Fifty times a year, a ward robot needs the floor that carries its body. Positions are (across, rearward) from its centre, in mm. From below come four posts at (±95, ±95), four spring units 174 out on the diagonals, each pushing up with at most 450 N, and eight skirt blocks 247 out, at 26° and 78° to each side of front and rear. On top stand two 40 mm square columns at (±95, 0), braced by brackets 42 fore and aft, which bring down 115 N m from a push; a battery tray at (±45, -30) and (±45, 160); two boards with holes 66 x 120 apart about (±168, 55); contactors at (±14, -115) and (±66, -115); a lidar at (±52, -165); front-shell feet at (±226, 15), which slide in along the surface; and rear-shell blocks 247 out, 65° from the rear. Cables pass through. The skin's inner radius is 264.

A flat disc of 6 mm aluminium 6061-T6 serves all these neighbours from one datum face. It is laser cut, drilled, tapped, countersunk and anodised.

The columns set the thread size. Each takes 58 N m fore and aft, and its bracket's screw pulls at 62 mm from the column's far edge: 58 / 0.062 = 935 N, which an M6 thread through 6 mm carries easily. An M8 screw from below holds each column's end.

The disc is 514 mm across, which leaves 7 mm to the skin and about 5 mm of metal outside the skirt screws' heads. Those eight heads are countersunk flush, because the front shell's feet slide over the surface. Four windows of 64 x 50 mm with 20 mm corners pass the cables, two ahead of the boards and two behind.

The model, in build123d:

```python
"""Upper plate. x runs across and y rearward from its centre; z = 0 is the ward's floor, 192 mm below its underside."""

import math
from functools import cache
from build123d import *

plate = 6
carrier_x = 159
carrier_t = 30
upper_z = 192
upper_plate_r = 257
rod_x = carrier_x + carrier_t / 2
post_xy = 95
spine_w = 40
spine_x = 95
floor_2 = upper_z + plate
board_holes = (120, 66)
spacer_h = 8
board_xy = (168, 55)
tray_holes = [(x, y) for x in (-45, 45) for y in (-30, 160)]
contactor_x = 40
contactor_y = -115
contactor_holes = 52
front_way, rear_way = (158, -72), (132, 168)  # the upper plate's cable windows
lidar_y = -165
lidar_feet = 104
skirt_blocks = [half + a for half in (0, 180) for a in (-78, -26, 26, 78)]
body_foot = (226, 15)
shell_blocks = [115, 245]
body_block_r = 247
ADD = Mode.ADD
CUT = Mode.SUBTRACT
Z = Vector(0, 0, 1)


def outline(corners):
    """A face inside corners (u, v) or (u, v, radius)."""
    ends, edges = [], []
    for k, (u, v, *radius) in enumerate(corners):
        here, r = Vector(u, v), radius[0] if radius else 0
        back, on = ((Vector(*corners[(k + step) % len(corners)][:2]) - here).normalized() for step in (-1, 1))
        half = math.radians(back.get_angle(on)) / 2
        reach = r / math.tan(half)
        ends.append((here + back * reach, here + (back + on).normalized() * r * (1 / math.sin(half) - 1), here + on * reach) if r > 0 else (here,))
    for corner, following in zip(ends, ends[1:] + ends[:1]):
        if len(corner) > 1:
            edges.append(Edge.make_three_point_arc(*corner))
        if (following[0] - corner[-1]).length > 1e-4:
            edges.append(Edge.make_line(corner[-1], following[0]))
    face = Face(Wire(edges))
    return face if face.normal_at().Z > 0 else -face


def oblong(u, v, length, width, radius=0):
    return [(u + a * length / 2, v + b * width / 2, radius) for a, b in ((-1, -1), (1, -1), (1, 1), (-1, 1))]


def pegs(d, starts, way, length, mode=ADD):
    add([Solid.make_cylinder(d / 2, length, Plane(Vector(start), z_dir=way)) for start in starts], mode=mode)


def holes(d, starts, way, depth):
    pegs(d, starts, way, depth, CUT)


def countersinks(starts, way, head=6.72, bore=3.4):
    """For ISO 10642 heads, 2.24 d across."""
    top = head / 2 + 0.2
    add([Solid.make_cone(top, bore / 2, top - bore / 2, Plane(Vector(start) - way * 0.2, z_dir=way)) for start in starts], mode=CUT)


def level(points, z):
    return [(x, y, z) for x, y in points]


def square(length, width=None, x=0, y=0):
    return [c[:2] for c in oblong(x, y, length, width or length)]


def around(angle):
    """Turns +x to that many degrees from the front."""
    return Rot(0, 0, angle - 90)


def moved(place, point):
    return (place * Pos(point)).position


def polar(r, angle):
    return r * math.cos(math.radians(angle)), r * math.sin(math.radians(angle))


posts = square(2 * post_xy)
spines = [(-spine_x, 0), (spine_x, 0)]
shock_spots = [polar(rod_x, 45 + 90 * k) for k in range(4)]
body_boards = [Pos(s * board_xy[0], board_xy[1], floor_2 + spacer_h) * Rot(0, 0, 90) for s in (-1, 1)]  # power, motion: both lie open once the rear shell is off
front_spots = [(s * body_foot[0], body_foot[1]) for s in (-1, 1)]
upper_window = oblong(0, 0, 64, 50, 20)
upper_windows = [Pos(s * x, y, upper_z) for x, y in (front_way, rear_way) for s in (-1, 1)]
skirt_spots, skirt_sink = [polar(body_block_r, a - 90) for a in skirt_blocks], (8.96, 4.3)  # the heads lie flush: the front shell's blocks slide over them
contactor_spots = [(s * contactor_x + x, contactor_y) for s in (-1, 1) for x in (-contactor_holes / 2, contactor_holes / 2)]
bracket_hole = 22
bracket_spots = [(x, s * (spine_w / 2 + bracket_hole)) for x, _ in spines for s in (-1, 1)]


@cache
def make_upper_plate():
    with BuildPart() as upper:
        pegs(2 * upper_plate_r, [(0, 0, upper_z)], Z, plate)
        for window in upper_windows:
            extrude(window * outline(upper_window), plate, mode=CUT)
        holes(6.6, level(posts, upper_z), Z, plate)
        holes(9, level(spines, upper_z), Z, plate)
        holes(6, level(bracket_spots, upper_z), Z, plate)
        holes(5.5, level(shock_spots, upper_z), Z, plate)
        holes(3, level(tray_holes, upper_z) + [moved(p, (x, y, -spacer_h - plate)) for p in body_boards for x, y in square(*board_holes)], Z, plate)
        holes(4, level(front_spots + contactor_spots + [(s * lidar_feet / 2, lidar_y) for s in (-1, 1)], upper_z), Z, plate)
        holes(4.5, [moved(around(a), (body_block_r, 0, upper_z)) for a in shell_blocks], Z, plate)
        holes(skirt_sink[1], level(skirt_spots, upper_z), Z, plate)
        countersinks(level(skirt_spots, floor_2), -Z, *skirt_sink)
    return upper.part


result = make_upper_plate()
```
